A gloved worker presses three keys side by side on a chest-worn controller, and this part is one of them. From the housing's outer face, the wall is 2 mm thick with an opening of 7.5 × 19.5 mm and 2 mm corners for each key, at 12 mm pitch; behind it is one shared space of 35.8 × 22.3 mm, floored at 3.7 mm by a rubber membrane, under which each key's switch sits at the middle of the opening with a 3.5 mm button. The switch needs 5 N and, with its free play, 0.55 mm of movement; the key must not fall out or jam in dust, and must be told apart by colour, so 600 a year are made, 200 in each of three colours.

The short movement sets the heights. The key stands 1.5 mm proud of the housing, so pressed squarely it is still 0.95 mm above the face after its full 0.55 mm. At 0.6 mm proud it would be 0.05 mm above. That is too little for a glove: sintering can vary by 0.2 mm, and a key pressed at one end tips about the far end of its flange, so that the pressed end goes down 0.9 mm, which would be to 0.3 mm below the face, before the switch works. At 1.5 mm proud that end stays 0.6 mm above the face, or 0.4 mm where sintering takes 0.2 mm.

I sinter it in PA12 and dye it, which gives three colours from one shape. The cap is 7 × 19 mm, with 0.25 mm of play all round so that a grainy surface and some dust don't jam it. Its top edge has a 0.4 mm chamfer.

Behind the wall, a 0.7 mm flange of 9.5 × 21.5 mm keeps the key from falling out. At 12 mm pitch this leaves 2.5 mm between neighbours, and all three fit the shared space. The flange stops 1 mm above the membrane. If it were 1 mm thick it would stop 0.7 mm above, more than a square press needs. But when the key tips, the flange's pressed end has to go down 0.95 mm, and would land on the membrane before the switch works. Where sintering takes 0.2 mm of the 1 mm gap, its end still presses 0.15 mm into the membrane, but the rubber has air beneath it there and gives way to a newton or two.

A 4 mm stem in the middle reaches down to the membrane and covers the switch's 3.5 mm button.

The model, in CadQuery:

```python
"""One key, the same in all three colours. Z points out of the housing, whose outer face is at Z = 22; the opening's middle is at X = Y = 0."""

import cadquery as cq

WALL = 2
BOARD_T = 1.6
HAND_Z = (0, 9, 22)
HAND_KEY = (7, 19)
HAND_BOARD_Z = 11.6
KEY_PLAY = 0.3
MEMBRANE_T = 0.5
KEY_SWITCH = (6, 3.5, 4.3)
KEY_PROUD = 1.5  # keeps the pressed end above the face when the key tips


def oblong(width, height, radius, z0, z1):
    return (
        cq.Workplane("XY", origin=(0, 0, z0))
        .rect(width, height)
        .extrude(z1 - z0)
        .edges("|Z")
        .fillet(radius)
    )


MEMBRANE_Z = HAND_BOARD_Z + BOARD_T + KEY_SWITCH[2] + KEY_PLAY

top = HAND_Z[2]
rod_z = MEMBRANE_Z + MEMBRANE_T
key = (
    cq.Workplane("XY", origin=(0, 0, rod_z))
    .circle(4 / 2)
    .extrude(top - WALL - rod_z)
    .union(oblong(HAND_KEY[0] + 2.5, HAND_KEY[1] + 2.5, 2, top - WALL - 0.7, top - WALL))  # thin, to clear the membrane when the key tips
    .union(oblong(*HAND_KEY, 1.8, top - WALL, top + KEY_PROUD))
    .faces(">Z")
    .edges()
    .chamfer(0.4)
)

result = key
```
